A hollow shaft takes a robot motor's torque, 1.9 N m continuous and 3.4 N m peak at 3,000 rpm, to a reducer's wave generator. Positions are in millimetres from the joint's output seam: a seal lip runs on Ø24 at 38, the wave generator has a Ø24 bore at 50–60, two 25 × 37 × 7 bearings start at 66.5 and 94.5, and a Ø28 rotor bore spans 75–92. A brake clutch, Ø24 bore, fills 104.5–111.5 between retaining rings, and its two plates need positive drive; an encoder ring with a Ø24 bore stops against the shaft's end at 117.8. A still Ø19 tube passes right through, grease must stay outside, and 4,500 shafts are made yearly.

The tube sets the inside: a 20.5 mm bore gives it 0.75 mm of clearance. The bearings and Ø24 parts set the outside, so the wall is thin. At the wave generator it is still ample, since 3.4 N m on a 24 mm tube with this bore gives about 3 MPa.

I turn the shaft from pre-hardened 42CrMo4, which needs no later quenching to distort thin walls. At about 30 HRC it is too soft for the seal lip, which rubs at 3.8 m/s and needs 45 HRC or more, and turning leaves a fine thread that can pump grease past the lip. So the seal track is plasma nitrided at about 500 °C, which hardly moves the walls, then plunge-ground to 24 mm and Ra 0.2–0.8 µm. The wave generator's seat is 24.04 mm for a press fit and the bearing journals are 25.01 mm. The rotor seat is 27.9 mm, leaving a glue line, and a 31 mm collar stops the rotor at 92 mm.

Two flats, 22.4 mm across, drive the clutch plates. They don't cut through the wall. Three 1.3 mm grooves take retaining rings for the wave generator and clutch.

The part in CadQuery (millimetres):

```python
"""Large rotor shaft."""

import math
import cadquery as cq

PRESS = 0.02  # on the radius of a pressed seat
BEARING_FIT = 0.005  # on the radius: k6 on the shaft
BOND = 0.05  # glue line
LEAD_IN = 0.5
CLIP_PLAY = 0.1  # a DIN 471 groove is so much wider than its ring
LIP = 1.5
BOARD_POST = 17
PRELOAD = 1
STAR_LIFT, STAR, LINING, PRESSURE_PLATE, WAVE, SHIM = 5, 2, 0.5, 1, 1.5, 0.5  # brake stack above the deck
READER = 0.9
READ_GAP = 0.6
RING_LIP = 0.7


class Joint:
    """One size of joint. Its z runs from the output seam to the cap, its x toward the branch."""

    def __init__(self, web_end, case_length, race_length, spline_length, pilot_length,
                 carrier_flange, carrier_spigot, stack, winding, deck, journal_r, bearing_width,
                 rotor_seat_r, shaft_bore_r, flat, circlip, groove_r):
        self.deck = deck
        self.journal_r = journal_r
        self.bearing_width = bearing_width
        self.rotor_seat_r = rotor_seat_r
        self.shaft_bore_r = shaft_bore_r
        self.flat = flat
        self.circlip = circlip
        self.groove_r = groove_r
        self.race_end = web_end + race_length
        self.shaft_seal = self.race_end + 3
        self.spline_front = web_end + case_length
        self.spline_back = self.spline_front + spline_length
        self.shoulder = self.spline_back + carrier_flange
        self.carrier_end = self.shoulder + carrier_spigot
        self.stator_front = self.carrier_end + 0.5
        self.stack_front = self.stator_front + winding
        self.stack_back = self.stack_front + stack
        self.front_bearing = self.spline_back + pilot_length + LIP + PRELOAD
        self.rear_bearing = deck - LIP - bearing_width
        self.tail_r = journal_r - 0.5
        self.star = deck + STAR_LIFT
        self.linings = (self.star - LINING, self.star + STAR)
        self.pressure_plates = (self.linings[0] - PRESSURE_PLATE, self.linings[1] + LINING)
        self.wave = self.pressure_plates[0] - WAVE
        self.cam = (self.spline_front - 1, self.spline_back - 1)
        self.clips = (self.wave - SHIM - circlip, self.pressure_plates[1] + PRESSURE_PLATE, self.cam[0] - circlip)
        self.board = deck + BOARD_POST
        self.motor_track = self.board - READER - READ_GAP


LARGE = Joint(
    web_end=17,
    case_length=34, race_length=15,
    spline_length=10, pilot_length=3,
    carrier_flange=3, carrier_spigot=3, stack=20, winding=4.5, deck=103,
    journal_r=12.5, bearing_width=7,
    rotor_seat_r=14, shaft_bore_r=10.25, flat=11.2, circlip=1.2, groove_r=11.45,
)


def chamfered(corners):
    """Points of a profile whose corners are (r, z) or (r, z, chamfer)."""
    points = []
    for k, corner in enumerate(corners):
        here = corner[:2]
        if len(corner) == 2:
            points.append(here)
            continue
        for other in (corners[k - 1], corners[(k + 1) % len(corners)]):
            share = corner[2] / math.dist(here, other[:2])
            points.append(tuple(a + (b - a) * share for a, b in zip(here, other)))
    return points


def ring_profile(bore_r, r, z0, z1):
    return [(bore_r, z0), (r, z0), (r, z1), (bore_r, z1)]


def revolved(corners):
    return cq.Workplane("XZ").polyline(chamfered(corners)).close().revolve(360, (0, 0, 0), (0, 1, 0))


def shaft_profile(j):
    """Seal track, cam seat, front journal, rotor seat, collar, rear journal, and the tail for brake and encoder."""
    start, end = j.shaft_seal + 0.7, j.motor_track - RING_LIP
    cam_r, journal_r, collar_r = j.tail_r + PRESS, j.journal_r + BEARING_FIT, j.rotor_seat_r + 1.5
    seat_r, front = j.rotor_seat_r - BOND, j.front_bearing + j.bearing_width
    return [(j.shaft_bore_r, start), (j.tail_r, start, LEAD_IN), (j.tail_r, j.clips[2]), (cam_r, j.cam[0]), (cam_r, j.cam[1]), (journal_r, j.cam[1]),
            (journal_r, front), (seat_r, front, 0.2), (seat_r, j.stack_back), (collar_r, j.stack_back),
            (collar_r, j.rear_bearing - 1.5), (seat_r, j.rear_bearing - 1.5), (seat_r, j.rear_bearing), (journal_r, j.rear_bearing),
            (journal_r, j.deck - 1), (j.tail_r, j.deck), (j.tail_r, end, 0.3), (j.shaft_bore_r, end)]


def flats_floor(j):
    return j.pressure_plates[0] - 1


def make_rotor_shaft(j):
    shaft = revolved(shaft_profile(j))
    for z in j.clips:  # DIN 471 grooves
        shaft = shaft.cut(revolved(ring_profile(j.groove_r, j.journal_r, z - CLIP_PLAY, z + j.circlip)))
    flats = (
        cq.Workplane("XY", origin=(0, 0, flats_floor(j)))
        .polarArray(j.flat + 1, 0, 360, 2)
        .rect(2, 2 * j.tail_r)
        .extrude(BOARD_POST)
    )
    return shaft.cut(flats)


result = make_rotor_shaft(LARGE)
```
